Please design the axle for the idler pulley at the far end of each belt drive in our screw fastening robot. There are three drives to a machine, so 600 axles a year.

Take the pulley's free end as zero. The pulley is 18 mm long, with a 685 bearing flush in each end (5 mm bore, inner ring 6.9 mm outside) and a spacer between the inner rings. It hangs from one side only, on an aluminium arm that lies from 19 to 26 mm and has a 6.00 mm hole. A slide passes 1 mm beyond the arm, so nothing may stand out there. On the free side there is 1 mm to the next wall, and 3 mm within a recess 13 mm across.

The two belt strands pull with 200 N together at the pulley's middle. The axle stands still. With the arm out of the machine, the pulley must come off for new bearings while the axle stays in the arm.

The axle is a cantilever, so bending decides the steel. The belt pulls 9 mm from the end of the 5 mm journal: 200 x 9 = 1,800 N mm, or 32 x 1,800 / (π x 5³) = 147 MPa. Heat-treated 42CrMo4 carries that with room for the notch at the step.

It is turned in one chucking, so both seats share an axis, and they are then ground. The arm's end is 6.02 mm, a press fit in the 6.00 hole, and finishes flush with the far face.

A 9 mm shoulder, 0.5 mm thick, stops against the arm. In front of it a 6.8 mm collar touches only the bearing's inner ring, and the pulley turns 0.5 mm clear of the shoulder.

At the free end a 3.2 mm groove takes an E-clip, so with the arm out of the machine, the pulley slides off once the clip is out. The tail ends 2.5 mm past the pulley, inside the recess's 3 mm. Both ends have 0.4 mm chamfers.

The part in CadQuery (millimetres):

```python
"""Idler axle."""

import cadquery as cq

LEAD_IN = 0.4
PRESS = 0.02
PULLEY_Z = 9
PULLEY_LENGTH = 18
IDLER_BEARING = (5, 6.9, 11, 5)
AXLE_SEAT = 6
AXLE_COLLAR = 6.8
AXLE_SHOULDER = (9, 0.5)
AXLE_TAIL = 2.5
CLIP_GROOVE = 3.2
CLIP_T = 0.6
TONGUE_Z = (28, 35)


low, top = (z - PULLEY_Z for z in TONGUE_Z)
axle = (
    cq.Workplane("XY", origin=(0, 0, -AXLE_TAIL))
    .circle(IDLER_BEARING[0] / 2)
    .extrude(AXLE_TAIL - CLIP_T - 0.05)
    .faces(">Z").workplane()
    .circle(CLIP_GROOVE / 2)
    .extrude(CLIP_T + 0.05)
    .faces(">Z").workplane()
    .circle(IDLER_BEARING[0] / 2)
    .extrude(PULLEY_LENGTH)
    .faces(">Z").workplane()
    .circle(AXLE_COLLAR / 2)
    .extrude(low - AXLE_SHOULDER[1] - PULLEY_LENGTH)
    .faces(">Z").workplane()
    .circle(AXLE_SHOULDER[0] / 2)
    .extrude(AXLE_SHOULDER[1])
    .faces(">Z").workplane()
    .circle((AXLE_SEAT + PRESS) / 2)
    .extrude(top - low)
    .faces("<Z or >Z").edges()
    .chamfer(LEAD_IN)
)

result = axle
```
